Please design the piece that stays on the bathroom wall when our towel rail is taken down. Each rail has three, so 150,000 a year.

All distances are from the wall. A round plastic post on the rail plugs straight in; its end stops at 3.5 mm. The post is 22 mm across there and widens by 0.5° a side toward the rail. It has conical seats for a cone-point M4 × 10 set screw at 14 mm, on its upper and lower sides, and the point's base lies 11.1 mm from the post's axis. The buyer locks and frees the post with a hex key from above or below.

The bar hangs 76 mm out. If one plate had to take everything, it would carry 75 N there. The buyer fixes the plate to tiles with 4 mm wall screws and an ordinary screwdriver. It gets wet, and it is on show.

The load tries to peel the plate off the wall: 75 N × 76 mm = 5.7 Nm. With screws 54 mm apart on a plate 77 mm long, the upper screw is 65.5 mm from the lower edge and feels only about 87 N. The 54 mm also keeps the screwdriver clear of the socket.

I mould it in glass-filled nylon, which doesn't rust. The plate is 34 mm wide and 3.5 mm thick, with 5 mm holes for the wall screws. The socket rises to 20 mm and gives the post 16.5 mm of depth. Its bore starts at 22.3 mm and follows the post's taper. Its wall is about 3 mm.

That is too little thread for the set screw, so a lug on one side reaches 19.5 mm from the axis. It gives about 8 mm of M4 thread and hides the whole screw. A pocket from the wall side cores the lug and avoids a thick lump. Turning the plate over puts the screw above or below.

The model, in OpenSCAD:

```openscad
// Wall plate.

$fn = 96;

DRAFT = 1;
PLATE_W = 34;
PLATE_L = 77;
WALL_HOLE_D = 5; // holes for 4 mm wall screws
WALL_HOLE_PITCH = 54;
SOCKET_D = 29;
PLATE_T = 3.5;
SOCKET_H = 20;
POST_D = 22;
POST_DRAFT = 0.5;
LOCK_D = 4;
LOCK_Z = 14;
LOCK_SEAT_R = 11.1;
LOCK_LUG_W = 9;
LOCK_LUG_R = 19.5;
LOCK_LUG_H = 18.5;
LOCK_LUG_CORE = [4, 3.2, 9.5];

eps = 0.01;
skin = 0.001; // thickness of the slices that are hulled

function arc(c, r, a0, a1, n = 24) =
    [for (i = [0:n]) let (a = a0 + (a1 - a0) * i / n) c + r * [cos(a), sin(a)]];

module rounded_rect(size, r) {
    offset(r = r) square([size[0] - 2 * r, size[1] - 2 * r], center = true);
}

// convex outline that narrows upwards from z = 0, with a straight foot of depth sink
module drafted(h, draft, sink = 0) {
    hull() {
        translate([0, 0, -sink]) linear_extrude(sink + skin) children();
        translate([0, 0, h - skin])
            linear_extrude(skin) offset(delta = -h * tan(draft)) children();
    }
}

module outline() {
    offset(r = 1.5) offset(delta = -1.5)
        intersection() {
            circle(d = PLATE_L, $fn = 360);
            square([PLATE_W, PLATE_L], center = true);
        }
}

module socket() {
    foot_r = 1.5;
    rim_r = 1;
    h = SOCKET_H - PLATE_T;
    foot_x = SOCKET_D / 2 + foot_r * (1 - sin(DRAFT)) / cos(DRAFT);
    rim_x = SOCKET_D / 2 - (rim_r + (h - rim_r) * sin(DRAFT)) / cos(DRAFT);

    rotate_extrude()
        polygon(concat(
            [[0, PLATE_T - eps], [foot_x, PLATE_T - eps]],
            arc([foot_x, PLATE_T + foot_r], foot_r, 270, 180 + DRAFT),
            arc([rim_x, SOCKET_H - rim_r], rim_r, DRAFT, 90),
            [[0, SOCKET_H]]
        ));
}

// the lug has its nominal size at the top and widens towards the plate
module lug() {
    lug_h = LOCK_LUG_H - PLATE_T;
    grow = lug_h * tan(DRAFT);

    translate([0, LOCK_LUG_R / 2, PLATE_T])
        drafted(lug_h, DRAFT, sink = eps)
            rounded_rect([LOCK_LUG_W + 2 * grow, LOCK_LUG_R + 2 * grow], 1.5 + grow);
}

module core() {
    translate([0, (LOCK_SEAT_R + LOCK_LUG_R) / 2, 0])
        drafted(LOCK_LUG_CORE[2], DRAFT, sink = eps)
            rounded_rect([LOCK_LUG_CORE[0], LOCK_LUG_CORE[1]], 1);
}

module post() {
    r = POST_D / 2 + 0.15;
    translate([0, 0, PLATE_T])
        cylinder(h = SOCKET_H, r1 = r, r2 = r + SOCKET_H * tan(POST_DRAFT));
}

module wall_holes() {
    for (y = [-WALL_HOLE_PITCH / 2, WALL_HOLE_PITCH / 2])
        translate([0, y, -eps])
            cylinder(h = PLATE_T + 2 * eps, r1 = WALL_HOLE_D / 2, r2 = WALL_HOLE_D / 2 + 0.1);
}

module wall_plate_blank() {
    difference() {
        union() {
            drafted(PLATE_T, 2 * DRAFT) outline();
            socket();
            lug();
        }
        core();
        post();
        wall_holes();
    }
}

module lock_hole() {
    translate([0, 0, LOCK_Z])
        rotate([-90, 0, 0])
            cylinder(h = PLATE_L, d = LOCK_D);
}

difference() {
    wall_plate_blank();
    lock_hole();
}
```
